The top of an outer-rotor drone motor joins its steel magnet yoke to the shaft and carries the propeller. Heights count from the yoke's top edge: the yoke is 88.6 mm outside and 85.6 mm inside, its magnets end 5 mm down, level with the fixed 81 mm stator core, and the core's windings, 78 mm across, end 2 mm down; the 14 mm shaft, 0.04 mm oversize for a press fit, comes up the middle, and its 17 mm head rests on the cap 7 mm up. The propeller's hub takes four M4 screws on a 31 mm circle and pulls up with 172 N; peak torque is 6.2 N m. The rotor may drop 0.8 mm on landing, metal runs from -10 to 70 °C, rain falls from above, the windings need air, and 120 are made a year.

Yoke and shaft must run true to each other, so the cap is turned from 6061-T6, with spigot and shaft bore cut in one chucking. The crown is closed against rain and 6 mm thick at the hub, all of it thread for the M4 screws.

A press fit alone won't carry the torque. At -10 °C aluminium shrinks 85.6 x 11.6e-6 x 30 = 0.03 mm more than steel, as much as a loose fit has to give. So the 5 mm spigot has two jobs: a pilot 1.5 mm long, 0.06 mm oversize, centres the yoke under a shoulder, and below it a land 2.7 mm long leaves 0.05 mm for retaining compound. On 725 mm² the peak torque shears the bond with only 0.20 MPa.

Eight vanes, milled 1.5 mm high into the underside, move air over the windings. They stand 1.5 mm above them, so 0.7 mm is left when the rotor drops.

The part in build123d (millimetres):

```python
"""Bell cap. The yoke's top edge lies at z = 41. The vanes draw about 1.7 litres of air a second up through the middle of the motor, and drive it down through the windings and out under the yoke.

The yoke is bonded on the spigot's land, which carries the torque from frost to running heat; the pilot centres it, and the shoulder squares it."""

import math
from build123d import *

POD_D = 88.6
STATOR_Z = 16
STACK = 20
YOKE_BORE = 85.6
YOKE_TOP = 41
SPIGOT_PILOT, SPIGOT_PRESS, SPIGOT_RAMP, SPIGOT_BOND = 1.5, 0.06, 0.3, 0.1  # the cap's pilot is pressed into the yoke; the land below it has a glue line of 0.05
BELL_CEILING = 42
BELL_TOP = 48
BELL_BORE = 14
VANES, VANE_T, VANE_Z, FAN_EYE_R, FAN_R, FAN_CORNER = 8, 2, 40.5, 20, 40.5, 3.3  # pushed down, the rotor bottoms on its bearings before the vanes reach the winding
HUB_D = 40
HUB_SCREW_R = 15.5
LOW = (Align.CENTER, Align.CENTER, Align.MIN)
CUT = Mode.SUBTRACT


def polar(r, angle):
    return r * math.cos(math.radians(angle)), r * math.sin(math.radians(angle))


def section(points):
    """A half section (r, z) to revolve about z."""
    with BuildSketch(Plane.XZ) as sketch:
        Polygon(*points, align=None)
    return sketch.sketch


def rod(d, z0, z1, at=((0, 0),), mode=Mode.ADD, on=Plane.XY):
    """Cylinders from z0 to z1 over the plane, in the part that is being built."""
    with Locations(*[on.location * Pos(x, y, z0) for x, y in at]):
        Cylinder(d / 2, z1 - z0, align=LOW, mode=mode)


HUB_SCREWS = [polar(HUB_SCREW_R, 45 + 90 * k) for k in range(4)]
SPIGOT_R, SPIGOT_Z = (YOKE_BORE + SPIGOT_PRESS) / 2, STATOR_Z + STACK
BOND_R, BOND_TO = (YOKE_BORE - SPIGOT_BOND) / 2, YOKE_TOP - SPIGOT_PILOT - SPIGOT_RAMP
BELL_SPIGOT = [(BOND_R - 0.3, SPIGOT_Z), (BOND_R, SPIGOT_Z + 0.5), (BOND_R, BOND_TO), (SPIGOT_R, BOND_TO + SPIGOT_RAMP), (SPIGOT_R, YOKE_TOP), (POD_D / 2, YOKE_TOP)]
BELL_CROWN = [(POD_D / 2, BELL_CEILING - 0.5), (POD_D / 2 - 2.5, BELL_CEILING + 2), (HUB_D / 2 + 1, BELL_TOP - 1), (HUB_D / 2, BELL_TOP)]
BELL_INSIDE = [(SPIGOT_R - 1.8, SPIGOT_Z), (SPIGOT_R - 1.8, VANE_Z), (FAN_EYE_R, VANE_Z), (FAN_EYE_R, BELL_CEILING), (BELL_BORE / 2, BELL_CEILING), (BELL_BORE / 2, BELL_TOP)]


def fan_cell():
    """The room between two vanes, about x."""
    with BuildSketch() as cell:
        Circle(FAN_R)
        apex, flank = VANE_T / 2 / math.sin(math.pi / VANES), polar(POD_D, 180 / VANES)
        Polygon((apex, 0), (apex + flank[0], -flank[1]), (apex + flank[0], flank[1]), align=None, mode=Mode.INTERSECT)
        fillet(cell.vertices().filter_by(lambda v: abs(v.Y) > 0.01 or v.X < FAN_EYE_R), FAN_CORNER)
    return cell.sketch


cell = Plane.XY.offset(VANE_Z) * fan_cell()
with BuildPart() as cap:
    revolve(section(BELL_SPIGOT + BELL_CROWN + BELL_INSIDE[::-1]), Axis.Z)
    for k in range(VANES):
        extrude(Rot(0, 0, 360 * k / VANES) * cell, BELL_CEILING - VANE_Z, dir=(0, 0, 1), mode=CUT)
    rod(4, BELL_CEILING, BELL_TOP, HUB_SCREWS, CUT)

result = cap.part
```
